This panel closes one lower flank of an outdoor parcel cabinet, which widens upward. The same panel, turned round, must fit the other flank.

Sizes run from the cabinet's middle, heights from the ground:

- outer face from 722 mm out at 210 high to 880 mm out at 1,050 high;
- floor plate at 210, with pilot holes for 4.8 mm tapping screws at 685 mm out;
- upper panel at 1,050, with M5 nuts at 845 mm out; both rows at -500, 0 and 500 mm along the depth;
- front and rear skins, inner faces 1,597 mm apart, each held by five M5 screws from outside. These lie 23 mm in from the slanted edge, the first 85 mm from its foot, then every 181 mm.

One fitter must be able to offer it up, so at most 10 kg. Rain, and people leaning on it. 200 a year; bends up to 2 m.

All four neighbours are screwed on, so the panel is a shallow tray with a return on each edge. Laser and brake make it without a tool of its own.

In 1.5 mm aluminium its 1.6 m² weigh about 6.4 kg. Steel of the same thickness would be over 18 kg, too much for one fitter. The longest bend is 1,596 mm.

- The bottom return, 50 mm wide, lies on the floor plate; the top one, 48 mm, lies under the upper panel. Both have 5.5 mm clearance holes.
- The end returns are 40 mm wide. Their screws come from outside, where no one can hold a nut, so they have 6.4 mm holes for pressed-in M5 nuts.
- The end returns stop 16 mm short of the corners, so that the bends don't run into each other. At the corners the face therefore runs on to 798 mm from the middle, 0.5 mm short of the front and rear skins. If it ended at 794 mm there too, as it does beside the end bends, a gap of 4.5 by 16 mm would let rain in at each of the four corners.
- A slit 2 mm wide and 4.5 mm deep stays open at each end of these bends, so that the sheet doesn't tear. The fitter must fill the slits and the 0.5 mm joints with sealant, and lay a bead of it along all four returns before screwing them up.

The flat face is large and thin. It will flex when someone leans on it, and whether it dents is to be tested.

CAD program (build123d, mm):

```python
"""Lower side."""

import math
from build123d import *

def mirrored(half):
    """A whole outline from its left or right half."""
    return [*half, *[(-x, y) for x, y in half[::-1]]]


SKIN = 1.5
HALF_DEPTH = 800
FLOOR_Z = 210
HEEL = (722, FLOOR_Z)
WAIST = (880, 1050)
FLANGE = 40
CORNER, SLIT = 16, 2  # how far the end returns stop short of the corners; the slit at each end of their bends
PLAY = 0.5  # between the face's corners and the front and rear skins
SEAM_INSET, SEAM_SCREWS = 23, 5  # screws along each slanted edge
SIDE_SCREWS_Y = (-500, 0, 500)
HEEL_SCREW_X = 685
WAIST_SCREW_X = 845
SHEET_CLEAR = 5.5
CLINCH_HOLE = {4: 5.4, 5: 6.4}
ADD, CUT = Mode.ADD, Mode.SUBTRACT
CENTRE = [(0, 0)]


def level(z=0):
    """Sketch plane (x, y) at a height; depths run up."""
    return Plane.XY.offset(z)


def upright(y=0):
    """Sketch plane (x, z); depths run toward -y."""
    return Plane.XZ.offset(-y)


def pad(plane, corners, depth, mode=ADD, radius=0, draft=0):
    with BuildSketch(plane) as outline:
        Polygon(*corners, align=None)
        if radius:
            fillet(outline.vertices(), radius)
    extrude(outline.sketch, depth, dir=plane.z_dir, taper=draft, mode=mode)


def boss(plane, diameter, depth, spots=CENTRE, mode=ADD, draft=0):
    with BuildSketch(plane) as outline:
        with Locations(*spots):
            Circle(diameter / 2)
    extrude(outline.sketch, depth, dir=plane.z_dir, taper=draft, mode=mode)


def holes(plane, diameter, depth, spots=CENTRE):
    boss(plane, diameter, depth, spots, CUT)


def folded(plane, path, t, spans, radius=0):
    """Sheet folded along a path, metal on its left, inside radius t at least. spans: how far it runs square to the
    plane, as a half width or (from, to); a list gives one for each corner of the path."""
    spans = [s if isinstance(s, tuple) else (-s, s) for s in (spans if isinstance(spans, list) else [spans] * len(path))]
    points = [plane.from_local_coords(p) for p in path]
    ways = [(b - a).normalized() for a, b in zip(points, points[1:])]
    turns = [0, *(math.atan2(a.cross(b).dot(plane.z_dir), a.dot(b)) for a, b in zip(ways, ways[1:])), 0]
    inside = max(radius, t)
    radii = [inside + t if turn > 0 else -inside for turn in turns]
    backs = [r * math.tan(turn / 2) for r, turn in zip(radii, turns)]
    for k, way in enumerate(ways):
        left, start, end = plane.z_dir.cross(way), backs[k], (points[k + 1] - points[k]).length - backs[k + 1]
        (a0, a1), (b0, b1) = spans[k], spans[k + 1]
        pad(Plane(points[k], way, -left), [(start, a0), (end, b0), (end, b1), (start, a1)], -t)
        if turns[k + 1]:
            root = points[k] + way * end
            with BuildSketch(Plane(root, left, way)) as edge:
                Polygon((0, b0), (t, b0), (t, b1), (0, b1), align=None)
            hinge = Axis(root + left * radii[k + 1], plane.z_dir * turns[k + 1])
            revolve(edge.sketch, hinge, abs(math.degrees(turns[k + 1])))


def seam_spots(low, high):
    """Screws along a slanted edge of the front outline."""
    low, run = Vector(low), Vector(high) - Vector(low)
    way = run.normalized()
    first, step = low + way.rotate(Axis.Z, 90) * SEAM_INSET, (run.length - 130) / (SEAM_SCREWS - 1)
    start = 85 if high == WAIST else 45
    return [tuple(first + way * (start + k * step))[:2] for k in range(SEAM_SCREWS)]


def end_flanges(low, high):
    """The returns of a side skin, to which the front and rear skins are screwed."""
    run, half = Vector(high[0] - low[0], 0, high[1] - low[1]), HALF_DEPTH - SKIN
    slope, start, back = Plane((low[0], 0, low[1]), (0, 1, 0), run), CORNER - SLIT, HALF_DEPTH - 6
    for s in (1, -1):  # between its corners the face is cut back, to make room for the bends
        pad(slope.offset(start), [(s * back, -SKIN), (s * HALF_DEPTH, -SKIN), (s * HALF_DEPTH, 2 * SKIN), (s * back, 2 * SKIN)],
            run.length - 2 * start, CUT)
    folded(slope, mirrored([(-half, FLANGE), (-half, 0)]), SKIN, (CORNER, run.length - CORNER))
    holes(upright(HALF_DEPTH), CLINCH_HOLE[5], 2 * HALF_DEPTH, seam_spots(low, high))


with BuildPart() as part:
    folded(upright(), [(HEEL[0] - 50, HEEL[1]), HEEL, WAIST, (WAIST[0] - 48, WAIST[1])], SKIN, HALF_DEPTH - SKIN - PLAY)
    end_flanges(HEEL, WAIST)
    holes(level(HEEL[1]), SHEET_CLEAR, SKIN, [(HEEL_SCREW_X, y) for y in SIDE_SCREWS_Y])
    holes(level(WAIST[1]), SHEET_CLEAR, -SKIN, [(WAIST_SCREW_X, y) for y in SIDE_SCREWS_Y])

result = part.part
```
